One shaft carries everything that turns in this servo motor. z = 0 is the motor's mounting face, positive toward the output.

- Output: 19 k6 to z = 40, key 6 × 6, M6 centre thread. A pulley seats on a shoulder, clear of a flange that reaches z = 2.7.
- Bearing 6204 (bore 20): −2.2 to −16.2, held both ways.
- Rotor core with end rings, bore 24: −19 to −75, pressed on from the rear.
- Brake hub, bore 22: −75.5 to −89.5, shrunk on, with a 6 × 6 × 12 key.
- Bearing 6003 (bore 17): −112 to −122.
- Resolver rotor, bore 12: −125.5 to −133.5, driven by a 2 × 6 pin at −129.8 and held by an M10 × 0.75 nut 7.6 high. Room ends at −142.

Loads: 500 N radially at z = 20, 13.5 N m peak, 12.3 N m from the brake, 5000 rpm. 6,000 a year.

Diameters fall in steps from a 27 mm collar toward the rear: 24.05, 22.04, 21, 17, 12 and M10. Core, hub, rear bearing and resolver can therefore each pass over the smaller steps and be fitted from one side. The front bearing comes from the output end, against the collar, and a circlip groove holds it.

The front bearing carries 635 N. Bending peaks at about 19 MPa in the 19.4 mm relief under its rear end, so strength is not what sets the diameters. I take quenched and tempered 42CrMo4 for hard-wearing fits and keyways. A key 25 long stands 2.5 out of its seat: 13.5 N m at 9.5 mm is 1,420 N, or 23 MPa on its side.

The pulley's shoulder is at 3.2, half a millimetre clear of the flange. It is only 0.5 high, because the front bearing has to pass over it. A 0.3 chamfer would leave 0.2 of flat, so I make it 0.1, which leaves 0.4. That alone doesn't seat every pulley: a bore with a 1 mm chamfer would still slide on to 2.6 and rub on the flange. A steel ring 19 × 26 × 2.5, its bore's edges broken by no more than 0.1, therefore goes between shoulder and pulley, which then seats at 5.7. The ring is a piece of its own: I ask for it to be added to the motor's parts list and delivered with the motor. The shaft is turned, its keyways milled, and its fits ground between centres. The rear centre is a standard 1.6 × 3.35 centre hole. Its pilot, 3.4 deep, gives room to the point of the machine's centre, which would strike the bottom of a bare cone. Reliefs 1.5 wide give the wheel room at four of the shoulders: the output end's, both bearings' and the resolver's. The output keyway is open at the tip, with a disc cutter's run-out.

The part in CadQuery (millimetres):

```python
"""Shaft."""

import math
import cadquery as cq

SLIP_FIT = 0.04  # half of it comes off the diameter of the resolver's seat
PRESS_FIT = 0.05  # on the diameter of the rotor core's seat
BEARING_FIT = 0.012  # on the diameter of a journal, m5
HUB_FIT = 0.04  # on the diameter of the brake hub's seat; the hub is shrunk on
PITCH = {3: 0.5, 4: 0.7, 6: 1, 10: 0.75}
DRILL_POINT = 140
FLANGE_T = 10.2
PILOT_H = 2.7
FRONT_BEARING, REAR_BEARING = (20, 47, 14, 28.6), (17, 35, 10, 22.8)
FRONT_BEARING_AT = 2.2  # behind the flange face
SHAFT_CLIP_GROOVE = 19
SHAFT_CLIP_SLOT = 1.3
WAVE_H = 1.7
HOUSING_L = 96.5
REAR_BEARING_AT = 5.3
REAR_SHOULDER_T = 1.8
STACK_L = 51
STACK_AT = 21.5
CORE_BORE = 24
BALANCE_T = 2.5
SHAFT_D, SHAFT_END, KEY_W, KEYWAY_W, KEYWAY_DEPTH, KEY_L, KEY_CUTTER = 19, 40, 6, 5.97, 3.5, 25, 28  # keyways P9
JOURNAL_FROM = PILOT_H + 0.5  # the pulley's shoulder, clear of the flange's hub and pilot; a steel ring 19 x 26 x 2.5 goes between it and the pulley
TIP_THREAD, TIP_TAP_DEPTH, TIP_CONE = 6, 16, 8
COLLAR_D, HUB_SEAT_D, NECK_D, RESOLVER_BORE, TAIL_THREAD = 27, 22, 21, 12, 10
RELIEF_W, RELIEF_DEPTH, THREAD_RELIEF_D = 1.5, 0.3, 8.5
CENTRE_D, CENTRE_PILOT_D, CENTRE_DEPTH = 3.35, 1.6, 3.4  # the pilot clears the point of the machine's centre
TIP_EDGE, JOURNAL_EDGE, STEP_EDGE, THREAD_EDGE = 1, 0.1, 0.4, 0.8  # chamfers; the journal's is small, to leave the pulley's ring a flat
HUB_L = 14
HUB_GAP = 0.5
HUB_KEYWAY_L = 12.2
RESOLVER_L = 16
RESOLVER_HUB_L = 8
RESOLVER_PIN, RESOLVER_PIN_AT, RESOLVER_PIN_PROUD = (2, 6), 4.3, 1.2  # stands in the keyway of the resolver's rotor
FRONT_SEAT_END = FRONT_BEARING_AT + FRONT_BEARING[2]
REAR_SEAT_END = REAR_BEARING_AT + REAR_BEARING[2] + WAVE_H
RESOLVER_AT = REAR_SEAT_END + REAR_SHOULDER_T
Z_JOINT = -FLANGE_T - HOUSING_L
Z_STACK, Z_STACK_END = -STACK_AT, -STACK_AT - STACK_L
Z_HUB = Z_STACK_END - BALANCE_T - HUB_GAP
Z_REAR_BEARING = Z_JOINT - REAR_BEARING_AT
Z_RESOLVER = Z_JOINT - RESOLVER_AT
Z_TAIL = Z_RESOLVER - RESOLVER_L


def lean(height, angle):
    return height * math.tan(math.radians(angle))


def turned(corners):
    """A round piece, from half its section through corners (radius, z)."""
    return cq.Workplane("XZ").polyline(corners).close().revolve(360, (0, 0, 0), (0, 1, 0))


def drilled_depth(size, depth):
    return depth + 2 * PITCH[size]


def tapped_hole(size, depth):
    """A blind thread that goes down from z = 0, with the tap drill's hole beyond it."""
    core, end = (size - PITCH[size]) / 2, drilled_depth(size, depth)
    return turned([(0, 0), (size / 2, 0), (size / 2, -depth), (core, -depth), (core, -end), (0, -end - lean(core, 90 - DRILL_POINT / 2))])


def shaft_steps():
    """Behind the collar: diameter, and where each step begins and ends."""
    ends = [Z_STACK + BALANCE_T, Z_HUB, Z_HUB - HUB_L, Z_REAR_BEARING, Z_RESOLVER, Z_RESOLVER - RESOLVER_HUB_L + 0.5, Z_TAIL]
    sizes = [CORE_BORE + PRESS_FIT, HUB_SEAT_D + HUB_FIT, NECK_D, REAR_BEARING[0] + BEARING_FIT, RESOLVER_BORE - SLIP_FIT / 2, TAIL_THREAD]
    return list(zip(sizes, ends, ends[1:]))


def shaft_grooves():
    """Diameter, rear wall and width: the circlip's groove, the wheel's reliefs, the thread's relief."""
    *_, bearing, resolver, thread = shaft_steps()
    return [(SHAFT_CLIP_GROOVE, -FRONT_BEARING_AT, SHAFT_CLIP_SLOT), (SHAFT_D - 2 * RELIEF_DEPTH, JOURNAL_FROM, RELIEF_W), (FRONT_BEARING[0] - 2 * RELIEF_DEPTH, -FRONT_SEAT_END, RELIEF_W),
            *((round(d) - 2 * RELIEF_DEPTH, start - RELIEF_W, RELIEF_W) for d, start, _ in (bearing, resolver)), (THREAD_RELIEF_D, thread[1] - RELIEF_W, RELIEF_W)]


end, journal, crown = SHAFT_D / 2, (FRONT_BEARING[0] + BEARING_FIT) / 2, SHAFT_D / 2 - KEYWAY_DEPTH
profile = [(0, SHAFT_END), (end - TIP_EDGE, SHAFT_END), (end, SHAFT_END - TIP_EDGE), (end, JOURNAL_FROM), (journal - JOURNAL_EDGE, JOURNAL_FROM), (journal, JOURNAL_FROM - JOURNAL_EDGE),
           (journal, -FRONT_SEAT_END), (COLLAR_D / 2, -FRONT_SEAT_END), (COLLAR_D / 2, Z_STACK + BALANCE_T)]
for d, start, stop in shaft_steps():
    edge = THREAD_EDGE if d == TAIL_THREAD else STEP_EDGE
    profile += [(d / 2, start), (d / 2, stop + edge), (d / 2 - edge, stop)]
shaft = turned([*profile, (0, Z_TAIL)])
for d, z, width in shaft_grooves():
    shaft = shaft.cut(turned([(d / 2, z), (d / 2, z + width), (COLLAR_D, z + width), (COLLAR_D, z)]))

# Output keyway, open at the tip, with the cutter's run-out
shaft = shaft.cut(
    cq.Workplane("YZ")
    .center(crown + KEY_CUTTER / 2, SHAFT_END)
    .slot2D(2 * KEY_L + KEY_CUTTER, KEY_CUTTER, 90)
    .extrude(KEYWAY_W / 2, both=True)
)

# Keyway for the brake hub
shaft = shaft.cut(
    cq.Workplane("XZ", origin=(0, HUB_SEAT_D / 2 - KEYWAY_DEPTH, Z_HUB - HUB_L / 2))
    .slot2D(HUB_KEYWAY_L, KEYWAY_W, 90)
    .extrude(-KEY_W)
)

# Hole for the resolver's pin, reamed
pin_plane = cq.Workplane("XZ", origin=(0, RESOLVER_BORE / 2, Z_RESOLVER - RESOLVER_PIN_AT))
pin_depth = RESOLVER_PIN[1] - RESOLVER_PIN_PROUD
shaft = shaft.cut(pin_plane.circle(RESOLVER_PIN[0] / 2).extrude(pin_depth))
shaft = shaft.cut(pin_plane.circle(RESOLVER_PIN[0] / 2 - 0.05).extrude(pin_depth + 0.6))

# Thread and centre in the tip
shaft = shaft.cut(tapped_hole(TIP_THREAD, TIP_TAP_DEPTH).translate((0, 0, SHAFT_END)))
shaft = shaft.cut(turned([(0, SHAFT_END), (TIP_CONE / 2, SHAFT_END), (0, SHAFT_END - lean(TIP_CONE / 2, 60))]))

# Centre in the tail
pilot = CENTRE_PILOT_D / 2
shaft = shaft.cut(
    turned([(0, Z_TAIL), (CENTRE_D / 2, Z_TAIL), (pilot, Z_TAIL + lean(CENTRE_D / 2 - pilot, 60)), (pilot, Z_TAIL + CENTRE_DEPTH), (0, Z_TAIL + CENTRE_DEPTH)])
)

result = shaft
```
